- Purpose: lugs in pairs hold the pins at both ends of a saw's feed cylinder, one pair on the frame and one on the moving carriage. All four should be the same piece.
- Datum: the pin's axis, 69 mm from the steel surface that the lug stands on.
- The opposite surface is 138 mm from that base, and slides past.
- Cylinder eye: 54 mm wide, between the two lugs. Pin: 49.94 mm across.
- A keeper plate, 104 × 32 × 8 mm, lies on one lug's outer face and locks the pin. Its middle is 34 mm beyond the axis, away from the base, and its two M10 bolts are 72 mm apart.
- Load: 36 kN a pair, parallel to the base, reversing. Slack at the pin would let the blade drop into the cut.
- Seawater; 16 a year.

Slack is the main concern, so the bore is 50 mm and leaves the pin only 0.06 mm. Two lugs can't be welded that true. They are laser-cut from 25 mm S355 with a small eye, welded on, and then bored in line as a pair.

Each lug takes 18 kN. At its base that gives 18 × 69 = 1.24 kN m, and 110 mm of width keeps it to 25 MPa. The pin bears on 50 × 25 mm at 14 MPa, which is low enough for a joint that reverses.

The top ends 60 mm beyond the axis. That covers the keeper, whose far edge is at 50 mm, and stays 9 mm clear of the surface that slides past. The 110 mm width also backs the keeper's 104 mm. Every lug has both M10 holes, so any of the four can take the keeper's side.

CAD program (CadQuery, mm):

```python
"""Feed lug. Each pair is bored in line after welding, so that the head can't drop into the cut."""

import cadquery as cq

SIDES = (1, -1)  # right, left
FACE_Y = 130
PIN_D = 50
KEEPER_AT = 34
KEEPER_HOLES = 72
KEEPER_TAPS = [(s * KEEPER_HOLES / 2, KEEPER_AT) for s in SIDES]
BAR_Y = 205
SLIDE_H = 130
SEAT_DEPTH = 2
CARRIAGE_Y = BAR_Y + SLIDE_H / 2 - SEAT_DEPTH
FEED_Y = (FACE_Y + CARRIAGE_Y) / 2
LUG_T = 25
LUG_W = 110
LUG_TOP = 60
LUG_CORNER = 20
LUG_H = FEED_Y - FACE_Y

lug = (
    cq.Workplane("XY", origin=(0, -LUG_H, 0))
    .box(LUG_W, LUG_H + LUG_TOP, LUG_T, centered=(True, False, False))
    .edges("|Z")
    .edges(">Y")
    .fillet(LUG_CORNER)
    .faces(">Z")
    .workplane(origin=(0, 0, 0))
    .hole(PIN_D)
    .pushPoints(KEEPER_TAPS)
    .hole(10)
)

result = lug
```
